A robot toy's arm is rigid at the elbow, but it should look as if it were bolted together there. On the outside of each ABS arm is a flat round boss, about 20 mm across, with a 5 mm hole in its middle through at least 3 mm of wall; the detail we want goes on that face. It must survive a child's fingernails and a pull of 90 N. The yearly need is 100,000.

What the elbow needs is a false bolt head. It is 18 mm across, so a rim of the boss still shows all round, and a slot 2 mm wide and 0.5 mm deep runs right across it like a screwdriver slot. The head is only 1.4 mm high with a 0.7 mm rounded edge, to give nails little hold.

Yellow ABS is used because the arm is ABS too and the two can be joined with solvent cement. The stem is 4.9 mm across and 2.8 mm long, so it ends inside the wall. It is drawn solid, and that must change before the mould is made: 4.9 mm of plastic behind a 1.4 mm head, which is only 0.9 mm thick under the slot, would leave a sink mark in the face that shows. With a core 3.3 mm across, from its end up to the underside of the head, the stem keeps a wall of 0.8 mm, which is 57% of the head's thickness; above 60% or so it would still mark the face. Any faint mark left would lie in the slot's floor, where the head is thinner. The wall's section is π × 4.1 × 0.8 = 10 mm², so 90 N puts 9 MPa on it, and ABS bears about 40. The stem's side, less the chamfer at its end, gives π × 4.9 × 2.4 = 37 mm² of joint, or 2.4 MPa at 90 N. Cement under the head adds to that, but the pull still has to be tested.

Head, slot and stem all draw along one axis, so a plain two-plate mould does it.

The model, in build123d:

```python
"""Elbow cap."""

import math
from build123d import *

def slope(degrees):
    return math.tan(math.radians(degrees))


def around(points):
    return zip([points[-1], *points[:-1]], points, [*points[1:], points[0]])


def moved_in(points, gap):
    """An anticlockwise outline with every side moved inward by gap."""
    out = []
    for before, here, after in around(points):
        a, b = (here - before).normalized(), (after - here).normalized()
        out.append(here + Vector(-a.Y - b.Y, a.X + b.X) * (gap / (1 + a.dot(b))))
    return out


def outline(corners, z=0.0, inset=0.0):
    """A closed wire through corners (x, y) or (x, y, radius)."""
    points = [Vector(c[0], c[1], z) for c in corners]
    if sum(a.cross(b).Z for _, a, b in around(points)) < 0:
        return outline(corners[::-1], z, inset)
    runs = []
    for (before, here, after), corner in zip(around(moved_in(points, inset)), corners):
        a, b = (before - here).normalized(), (after - here).normalized()
        if len(corner) < 3:
            runs.append([here])
            continue
        r, half = max(corner[2] + inset * math.copysign(1, a.cross(b).Z), 0.2), math.acos(a.dot(b)) / 2
        reach = min(r / math.tan(half), 0.48 * (before - here).length, 0.48 * (after - here).length)
        runs.append([here + a * reach, here + (a + b).normalized() * (reach * (1 - math.sin(half)) / math.cos(half)), here + b * reach])
    edges = []
    for _, run, after in around(runs):
        if len(run) == 3:
            edges.append(Edge.make_three_point_arc(*run))
        edges.append(Edge.make_line(run[-1], after[0]))
    return Wire(edges)


def slab(corners, z0, z1, draft=0.0, inset=0.0):
    """An outline drawn from z0 to z1, narrowing by the draft as it goes."""
    if not draft:
        return Solid.extrude(Face(outline(corners, z0, inset)), (0, 0, z1 - z0))
    return Solid.make_loft([outline(corners, z0, inset), outline(corners, z1, inset + abs(z1 - z0) * slope(draft))], ruled=True)


def rect(x0, x1, y0, y1, r=0):
    return [(x, y, r)[: 3 if r else 2] for x, y in ((x0, y0), (x1, y0), (x1, y1), (x0, y1))]


def turned(at, profile):
    """A solid of revolution about Z through at, from a closed profile of (radius, z) or (radius, z, rounding)."""
    return Solid.revolve(Plane.XZ * Face(outline(profile)), 360, Axis.Z).translate((at[0], at[1], 0))


def round_cap(d, high, stem, deep, dish=0.0):
    """A cap with a stem that is cemented into a bore; large stems are hollow."""
    r, s = d / 2, stem / 2 - 0.05
    top = [(r, high, min(high - 0.4, 1.6)), *([(dish + 0.6, high), (dish, high - 0.5), (0, high - 0.5)] if dish else [(0, high)])]
    below = [(0, 0), (s - 1.4, 0), (s - 1.3, -deep)] if stem > 6 else [(0, -deep)]
    return turned((0, 0), [*below, (s - 0.3, -deep), (s, 0.4 - deep), (s, 0), (r, 0), *top])


ELBOW_CAP_D = 18
ARM_CAP_STEM = 5
d = ELBOW_CAP_D

with BuildPart() as cap:
    add(round_cap(d, 1.4, ARM_CAP_STEM, 2.8))
    add(slab(rect(-d, d, -d / 18, d / 18), 0.9, 2), mode=Mode.SUBTRACT)

result = cap.part
```
